This body holds a robot's gas counterbalance together and hangs it in the turret. Datum: the swing axis, crossed at right angles by the cylinder's axis; x runs along the cylinder towards its rod.

- At x = 395 mm a manifold is bolted on, and at x = -158 mm a cover plate. Each has six M10 screws: four at ±64 mm across and ±112 mm up, two at ±94 mm across.
- From the manifold a 65 mm cylinder reaches back to x = 35, its head 88 x 68 mm. Two 90 mm accumulators, 80 mm above and below it, reach back to x = 133.
- On the swing axis sit two bushes, 28 mm outside and 20 mm long, with 1.5 mm flanges. The turret's lugs stand 250 mm apart.

The cylinder pulls the manifold away from the swing axis with up to 47 kN. Cleanroom, indoors. 300 a year.

A long hollow shape with bosses inside and out, 300 times a year, suits a cored sand casting. A356 keeps it light.

The section follows its contents: 224 mm wide at the cylinder, and, apart from low ribs and the draft, 176 mm wide and 280 mm high round the accumulators. The wall is 14 mm, but 11 mm above and below the accumulators. It stays as cast, and a sand core of this size can be 2 mm out: a wall of 14 mm there would leave only 1 mm of room, so an accumulator might foul it, while 11 mm leaves 4 mm. The pull of 47 kN on some 11,000 mm² gives only 4 MPa, so strength doesn't set the wall.

The load is concentrated at the swing axis. There, 72 mm bosses reach 38 mm inwards, and a raised band 44 mm wide crosses the body above and below the cylinder. Each bush presses on its bore with 23.6 kN / (28 × 20) = 42 MPa. The boss faces stand 121.5 mm from the centre, which leaves 2 mm between each bush flange and its lug.

Inside both ends, 28 mm bosses take the M10 threads, 24 mm deep. Only the ends and the trunnions are machined, from at least 3 mm of stock, to which their draft adds up to 3.7 mm.

The outside leaves a two-part mould, parted at the height of the cylinder's axis. So there are ribs only on top and underneath: on the lobes' sides they would stand out 5 mm and undercut the mould. The upright faces have 1.5° of draft, added outwards, which makes the body 227 mm wide at the axis and the lobes 180 mm at their foot. The inside widens with them, so the side walls stay 14 mm.

The model, in build123d:

```python
"""Counterbalance housing."""

from functools import cache
from typing import NamedTuple
from build123d import *

STOCK = 3                            # left on castings for machining
LEAN = 0.0262                        # 1.5 degrees of draft, for each mm of height
SEAT_LEAD = 1
PITCH = {3: 0.5, 4: 0.7, 5: 0.8, 6: 1, 8: 1.25, 10: 1.5, 12: 1.75, 16: 2, 24: 3}
CB_REAR, CB_FRONT, CB_WALL, CB_THIN = -158, 395, 14, 11      # thin: above and below the accumulators, which leaves them 4 of room
CB_W, CB_H, CB_WAIST, CB_CROWN = 224, 280, 130, 176
CB_BOSS_Y = 121.5
CB_RIB, CB_RIB_AT = (12, 12, 5.5), (32, CB_H / 2 - 1)        # lengthwise ribs on top and underneath, so round that they have no upright sides
CB_ROUGH = 3 * STOCK                 # more than the stock and draft on the ends and trunnions
CB_SCREWS = [(y, z) for y in (-64, 64) for z in (-112, 112)] + [(-94, 0), (94, 0)]
PIN_D = 25
BUSH_WALL = 1.5
BUSH_L = 20
X = Vector(1, 0, 0)
Y = Vector(0, 1, 0)
SUB = Mode.SUBTRACT
ON_FLOOR = (Align.CENTER, Align.CENTER, Align.MIN)


def face(at, way):
    """A place on a face: z points out of it along way."""
    return Location(Plane(origin=at, x_dir=Y if abs(way.X) > 0.9 else X, z_dir=way))


def up(z):
    return Pos(0, 0, z)


class Seat(NamedTuple):
    """A round face milled at a place, with all that stands over it up to high; hole is the room left by the core, and mouth the height of its lead-in."""
    name: str
    at: Location
    d: float
    high: float
    hole: float = 0
    mouth: float = 0


class Holes(NamedTuple):
    """A set of like holes, each entering at its place. With a pitch they are tapped to that depth."""
    name: str
    at: list
    d: float
    depth: float
    pitch: float = 0
    sunk: tuple = ()                 # counterbore: diameter, depth
    reamed: bool = False
    through: bool = False            # a thread that runs out at the far side


def pilot(name, at, d, high, hole=0):
    """A seat that a spigot or bearing enters."""
    return Seat(name, at, d, high, hole, high)


def tapped(name, at, m, depth, through=False):
    return Holes(name, at, m, depth, PITCH[m], through=through)


def drilled(holes):
    """Diameter and full depth of the drill that makes these holes."""
    if holes.pitch:
        return round(holes.d - holes.pitch + 0.01, 1), holes.depth + (4 if holes.through else 3) * holes.pitch
    if holes.reamed:
        return round(holes.d) - 0.5 if holes.d > 13 else round(holes.d - 0.2, 1), holes.depth + 0.5
    return holes.d, holes.depth


def turned(profile):
    """A body of revolution about z from (radius, z) corners; a third number rounds that corner."""
    with BuildPart() as part:
        with BuildSketch(Plane.XZ):
            add(outline(profile))
        revolve(axis=Axis.Z)
    return part.part


def outline(corners):
    """A flat shape from (u, v) corners; a third number rounds that corner."""
    with BuildSketch() as shape:
        area = sum(a[0] * b[1] - b[0] * a[1] for a, b in zip(corners, corners[1:] + corners[:1]))
        Polygon(*[c[:2] for c in (corners if area > 0 else corners[::-1])], align=None)
        for u, v, r in (c for c in corners if len(c) == 3):
            fillet(shape.vertices().sort_by_distance((u, v, 0))[0], r)
    return shape.sketch


def rounded(wide, high, r):
    with BuildSketch() as shape:
        RectangleRounded(wide, high, r) if r else Rectangle(wide, high)
    return shape.sketch


def prism(shape, at, z0, z1, edge=0, taper=0):
    """A flat shape raised from z0 to z1 at a place, its upper edge rounded."""
    with BuildPart() as part:
        with BuildSketch(Plane.XY.offset(z0)):
            add(shape)
        extrude(amount=z1 - z0, taper=taper)
        if edge:
            fillet(part.faces().sort_by(Axis.Z)[-1].edges(), edge)
    return part.part.moved(at)


def post(at, d, z0, z1, mode=Mode.ADD):
    """Adds or cuts a cylinder from z0 to z1 at one place or several."""
    with Locations(*[p * up(z0) for p in (at if isinstance(at, list) else [at])]):
        Cylinder(d / 2, z1 - z0, align=ON_FLOOR, mode=mode)


def cut_seats(seats):
    for seat in seats:
        post(seat.at, seat.d, 0, seat.high, SUB)
        if seat.mouth:
            with Locations(seat.at * up(seat.mouth - 2 * SEAT_LEAD)):
                Cone(seat.d / 2 - SEAT_LEAD, seat.d / 2 + 2 * SEAT_LEAD, 3 * SEAT_LEAD, align=ON_FLOOR, mode=SUB)


def cut_holes(sets, above=0.0):
    """Drills, taps and counterbores; a drill leaves its point."""
    for holes in sets:
        (d, depth), r = drilled(holes), holes.d / 2
        mouth = [(r, above)]
        if holes.sunk:
            mouth = [(holes.sunk[0] / 2, above), (holes.sunk[0] / 2, -holes.sunk[1]), (r, -holes.sunk[1])]
        wall = [(r, -holes.depth), (d / 2, -holes.depth)] if holes.pitch else [(r, -depth)] if holes.reamed else []
        tool = turned([(0, above), *mouth, *wall, (d / 2, -depth), (0, -depth - 0.3 * d)])
        add([tool.moved(place) for place in holes.at], mode=SUB)


CB_ENDS = [face((CB_FRONT, 0, 0), X), face((CB_REAR, 0, 0), -X)]
CB_BOSSES = [face((0, k * CB_BOSS_Y, 0), Y * k) for k in (-1, 1)]
CB_SEATS = [
    *(Seat("end face", p, 330, CB_ROUGH, 130) for p in CB_ENDS),
    *(Seat("trunnion face", p, 80, CB_ROUGH) for p in CB_BOSSES),
    *(pilot("bush bore", p * up(-BUSH_L - 6), PIN_D + 2 * BUSH_WALL, BUSH_L + 6) for p in CB_BOSSES)]
CB_HOLES = [tapped("end plates", [p * Pos(y, z) for p in CB_ENDS for y, z in CB_SCREWS], 10, 24)]


def cb_section(wall=0, thin=0):
    """A wider middle round the cylinder between two lobes round the accumulators. Its sides lean by the draft, up and down from the parting at z = 0."""
    waist, foot, top = CB_WAIST / 2 - 14 - wall / 2, CB_WAIST / 2 + 6 - wall / 2, CB_H / 2 - thin
    middle = CB_W / 2 - wall + LEAN * waist
    quarter = [(CB_W / 2 - wall, waist, 16), (CB_CROWN / 2 - wall + LEAN * (top - foot), foot, 12), (CB_CROWN / 2 - wall, top, 42 - wall)]
    half = quarter + [(-y, z, r) for y, z, r in quarter[::-1]]
    return outline([(middle, 0), *half, (-middle, 0), *[(-y, -z, r) for y, z, r in half]])


def upright(view, start, end):
    """All between two upright faces, which stand at start and end at the parting and lean in by the draft, up and down from there."""
    lost = LEAN * CB_H
    return prism(outline([(start, 0), (start + lost, -CB_H), (end - lost, -CB_H), (end, 0), (end - lost, CB_H), (start + lost, CB_H)]), view, -600, 600)


def cb_run(shape, at, start, end):
    """A band or rib on the housing, from start to end along it; its end faces have draft."""
    lost = LEAN * CB_H / 2
    with BuildPart() as part:
        add(prism(shape, at, start - 5, end + 5))
        add(upright(face((0, 0, 0), -Y), start - lost, end + lost), mode=Mode.INTERSECT)
    return part.part


@cache
def cb_casting():
    """Its outside leaves a mould parted at z = 0."""
    along, side = face((0, 0, 0), X), face((0, 0, 0), -Y)
    rib_y, rib_z = CB_RIB_AT
    wide, high = CB_CROWN / 2 + 4, CB_H / 2 + 4
    band = outline([(wide + LEAN * high, 0), (wide, high, 46), (-wide, high, 46), (-wide - LEAN * high, 0), (-wide, -high, 46), (wide, -high, 46)])
    end_stock, boss_end = STOCK + LEAN * CB_H / 2, CB_BOSS_Y + STOCK + LEAN * 72 / 2        # at the parting
    with BuildPart() as part:
        add(prism(cb_section(), along, CB_REAR - CB_ROUGH, CB_FRONT + CB_ROUGH))
        add(cb_run(band, along, -22, 22))
        add([cb_run(rounded(*CB_RIB), along * Pos(i * rib_y, j * rib_z), CB_REAR + 12, CB_FRONT - 12) for i in (-1, 1) for j in (-1, 1)])
        add(prism(cb_section(CB_WALL, CB_THIN), along, CB_REAR - 10, CB_FRONT + 10), mode=SUB)
        post([p * Pos(y, z) for p in CB_ENDS for y, z in CB_SCREWS], 28, -38, CB_ROUGH)
        post(CB_BOSSES, 72, -38, CB_ROUGH)
        add(upright(side, CB_REAR - end_stock, CB_FRONT + end_stock), mode=Mode.INTERSECT)
        add(upright(along, -boss_end, boss_end), mode=Mode.INTERSECT)
    return part.part


with BuildPart() as part:
    add(cb_casting())
    cut_seats(CB_SEATS)
    cut_holes(CB_HOLES)

result = part.part
```
